The forearm shell of a prosthetic arm is thin printed nylon, held near the elbow by one M3 button-head screw on each side. The 5.7 mm head would sink into the nylon, so I want something under it that spreads the load.

Measure from the screw's axis, with x toward the wrist. Behind the skin the shell has a pad that runs from 7 mm behind the screw to 12 mm ahead, and 6 mm to each side. A pocket up to 2 mm deep can be cut into it, to your outline with 0.2 mm of play all round. Keep about 2 mm of pad round the pocket, and keep your part level with the skin, because sleeves slide over it.

The screw pulls with about 200 N. Sweat and skin contact are likely. Four a year.

Spread the force as far as the pad allows: with about 2 mm kept at each end, the washer can be 15 mm long, from 5 mm behind the screw to 10 mm ahead. It is 7.5 mm wide. With its play, the pocket leaves 1.8 mm of pad at the ends and 2.05 mm at the sides. Round ends avoid sharp pocket corners in the thin shell.

Its face is about 92 mm², over which 200 N would average 2.2 MPa. But thin acetal bends, so the force stays near the head. Spread at 45° through the 2 mm, it reaches a 9.7 mm circle, cut off at the washer's sides: about 56 mm², with 3.6 MPa on the nylon. The last 5 mm toward the wrist carries little. The bare screw head would bear on 16 mm² with 12 MPa.

At 2 mm thick it fills the pocket and lies flush. Acetal sheet of that thickness is laser-cut with its 3.4 mm hole in one pass, and sweat does not corrode it.

The part in FreeCAD (millimetres):

```python
"""Shell washer. The screw's axis is at x = 38.5, y = -14; x runs toward the wrist, and the thickness is centred on z = 0."""

import FreeCAD as App
import Part
from FreeCAD import Vector

CLEARANCE = {3: 3.4}

SHELL_SCREW, SHELL_WASHER = (38.5, -14), (15, 7.5, 2)

(x, y), (long, wide, thick) = SHELL_SCREW, SHELL_WASHER

washer = Part.makeBox(long, wide, thick, Vector(x - 5, y - wide / 2, -thick / 2))
corners = [e for e in washer.Edges if e.BoundBox.ZLength > thick / 2]
washer = washer.makeFillet(wide / 2 - 0.05, corners)

hole = Part.makeCylinder(CLEARANCE[3] / 2, thick, Vector(x, y, -thick / 2))
washer = washer.cut(hole)

result = washer
Part.show(result)
```
